A robot's electronics bay is closed by a flat, screwed lid that must keep out dust and water jets (IP65) and be opened for service. This part seals the joint; 100 are needed a year.

Measured from its rear edge, the bay's opening is 220 mm wide up to 111.5 mm, widens to 232 by 123.5 and ends at 416. Corner radii are 8.5 at the rear, 10.5 at the front, and 6 and 12 where it widens. Round it runs a rebate 3.5 wide and 1 deep. The lid rests metal to metal on the deck outside the rebate, where the screws stand. At least 3 mm inside the opening is free.

Because the lid lands on metal, the rebate alone sets the squeeze. Foam 1.5 mm thick in a 1 mm gap is pressed by a third, however hard the screws are pulled. I take closed-cell foam with a self-adhesive back, so it stays in the hull when the lid comes off.

It is laser cut as one closed ring. That needs no die at 100 a year, and it leaves no joint in a corner to leak.

The outer edge keeps 0.3 mm from the rebate's wall, so the ring drops in without buckling. The rebate alone would allow a strip only 3.2 mm wide, limp over such a long ring. I let the foam hang 2 mm over the opening, which makes it 5.2 wide without taking any width from the deck.

The part in FreeCAD (millimetres):

```python
"""Deck gasket. x = 0 is the middle of the bay's opening, y = 0 lies 45.5 ahead of its rear edge, and z = 0 is the rebate's floor."""

import math

import FreeCAD as App
import Part
from FreeCAD import Vector

STEP = 380
FOAM = 1.5
BAY_X = 116
DECK_REBATE = 3.5
BAY_FRONT = STEP - 9.5
TAIL_INSIDE = -45.5


def outline(*corners):
    """A face through corners (x, y, radius)."""
    points = [Vector(x, y, 0) for x, y, radius in corners]
    arcs = []
    for i, (x, y, radius) in enumerate(corners):
        corner = points[i]
        back = (points[i - 1] - corner).normalize()
        ahead = (points[(i + 1) % len(points)] - corner).normalize()
        half = back.getAngle(ahead) / 2
        reach = radius / math.tan(half)
        middle = (back + ahead).normalize() * (radius / math.sin(half) - radius)
        arcs.append(Part.Arc(corner + back * reach, corner + middle, corner + ahead * reach).toShape())
    edges = []
    for i, arc in enumerate(arcs):
        start = arcs[i - 1].valueAt(arcs[i - 1].LastParameter)
        end = arc.valueAt(arc.FirstParameter)
        edges += [Part.LineSegment(start, end).toShape(), arc]
    return Part.Face(Part.Wire(edges))


def pad(face, z0, z1):
    return face.translated(Vector(0, 0, z0)).extrude(Vector(0, 0, z1 - z0))


def bay_opening(wider=0):
    right = [(110, TAIL_INSIDE, 8.5), (110, 66, 6), (BAY_X, 78, 12), (BAY_X, BAY_FRONT, 10.5)]
    opening = outline(*right, *[(-x, y, r) for x, y, r in right[::-1]])
    return opening.makeOffset2D(wider) if wider else opening


part = pad(bay_opening(DECK_REBATE - 0.3), 0, FOAM)
part = part.cut(pad(bay_opening(-2), 0, FOAM))

result = part
Part.show(result)
```
